One finger swings this part to lock a quadcopter's arm, and it must stay locked through vibration. We build 8,000 a year.

It turns on a vertical spigot, 4.95 mm across and 7.15 mm long. Heights are from the spigot's shoulder, x from its axis toward the arm, y left. A wave washer on the shoulder works at 0.65 mm. A screw head 6.9 mm across seats on the spigot's end and keeps the lever on, but must not clamp it. The body's plate lies at -4.95 mm.

The arm's lug is 9 mm wide, and its highest point, ridge included, is at 0.4 mm. Its far face is an arc of 25.03 mm radius centred at y = 2. A ridge 0.35 mm high crosses its top at x = 22.5, between y = -3 and -2, for a detent. The lug pulls away from the axis with 323 N. Keep below 15 mm, under the propeller.

The hook stays wedged for as long as the arm is out, so plastic would creep. I mill it from 6061-T6 flat bar, hook and bore in one set-up so that they agree, and anodise it.

The hook hangs 5 mm below the lever, 0.6 mm clear of the plate. Its face is a 25 mm arc centred 2 mm off the axis, like the lug's. Swinging it home closes a wedge of 4.6 degrees, which holds itself and takes up 0.08 mm per millimetre of travel. The hook is about 4.5 mm thick and 12 mm wide, so 323 N, acting 2.6 mm below the lever, bends it to only some 21 MPa. The head that carries it is just 2.5 mm thick and sees more, some 110 MPa where the rib ends, which is still under half of the 240 MPa at which 6061-T6 yields.

The hub's web is 6.5 mm, held to 0.05 mm, because it sets the washer's height. A 7.3 mm recess clears the screw head. Over the lug, a blind hole from below takes a pressed-in 3 x 7 mm ball plunger for the ridge. A rib 5 mm wide, rising 8.5 mm, houses it and gives the finger a grip; a short tail helps from the other side.

CAD program (CadQuery, mm):

```python
"""Lock lever. The origin is on its axis, in its underside, 0.65 mm above the spigot's shoulder."""

import math

import cadquery as cq

BREAK = 0.3
CORNER_R = 1.2  # the tail's corners
LEVER_HUB_D, LEVER_BAR_W, LEVER_RIB_W, LEVER_TAIL, LEVER_H, LEVER_BLEND = 10, 7.5, 5, 7, 8.5, 2.1
HEAD_FROM, HEAD_R, HEAD_W, HEAD_H, HEAD_CORNER = 20.5, 29.5, 12, 2.5, 2
HOOK_R, HOOK_DROP = 25, 5  # the hook swings just clear of the upper plate
HOOK_OFFSET = 2  # of the hook's arc from the lever's axis: a self-locking wedge of 4.6 degrees, which takes up scatter and wear
DETENT_X = 22.5
LEVER_BORE = 5
LEVER_WEB = 6.5
LEVER_RECESS_D = 7.3
PLUNGER_D = 3
PLUNGER_L = 7
PLUNGER_GRIP, PLUNGER_DRILLED = 0.01, (2.8, 7.5)


def lever_rib(height):
    """Hub, tail and finger rib."""
    hub = cq.Workplane("XY").circle(LEVER_HUB_D / 2).extrude(height)
    finger = (
        cq.Workplane("XY")
        .center(DETENT_X / 2, 0)
        .slot2D(DETENT_X + LEVER_RIB_W, LEVER_RIB_W)
        .extrude(height)
    )
    tail = cq.Workplane("XY").rect(2 * LEVER_TAIL, LEVER_RIB_W).extrude(height)
    return (
        hub.union(finger)
        .union(tail)
        .edges("|Z")
        .edges("<X")
        .fillet(CORNER_R)
        .edges("|Z")
        .filter(lambda e: abs(e.Center().x) < LEVER_HUB_D / 2 - 0.1)
        .fillet(LEVER_BLEND)
    )


def lever_plan(height):
    """The same with bar and head."""
    head_x = math.sqrt(HEAD_R**2 - (HEAD_W / 2) ** 2)
    head = (
        cq.Workplane("XY")
        .moveTo(HEAD_FROM, -HEAD_W / 2)
        .lineTo(head_x, -HEAD_W / 2)
        .threePointArc((HEAD_R, 0), (head_x, HEAD_W / 2))
        .lineTo(HEAD_FROM, HEAD_W / 2)
        .close()
        .extrude(height)
        .edges("|Z")
        .edges(">X")
        .fillet(HEAD_CORNER)
    )
    bar = cq.Workplane("XY").box(HOOK_R, LEVER_BAR_W, height, centered=(False, True, False))
    return (
        head.union(bar)
        .union(lever_rib(height))
        .edges("|Z")
        .filter(lambda e: abs(abs(e.Center().y) - LEVER_BAR_W / 2) < 0.01 and e.Center().x > 0)
        .fillet(LEVER_BLEND)
    )


lever = lever_plan(HOOK_DROP + HEAD_H).translate((0, 0, -HOOK_DROP))

# the hook's face; its offset arc closes on the lug as the lever swings home
lever = lever.cut(cq.Workplane("XY").center(0, HOOK_OFFSET).circle(HOOK_R).extrude(-HOOK_DROP))

lever = lever.union(lever_rib(LEVER_H))

lever = (
    lever.copyWorkplane(cq.Workplane("XY", origin=(0, 0, LEVER_H)))
    .cboreHole(LEVER_BORE, LEVER_RECESS_D, LEVER_H - LEVER_WEB)
    .copyWorkplane(cq.Workplane("YX"))
    .cskHole(LEVER_BORE, LEVER_BORE + 2 * BREAK, 90, LEVER_WEB)
)

lever = (
    lever.copyWorkplane(cq.Workplane("YX", origin=(DETENT_X, 0, 0)))
    .hole(PLUNGER_DRILLED[0], PLUNGER_DRILLED[1])
    .copyWorkplane(cq.Workplane("YX", origin=(DETENT_X, 0, 0)))
    .cskHole(PLUNGER_D - PLUNGER_GRIP, PLUNGER_D + 2 * BREAK, 90, PLUNGER_L)
)

result = lever
```
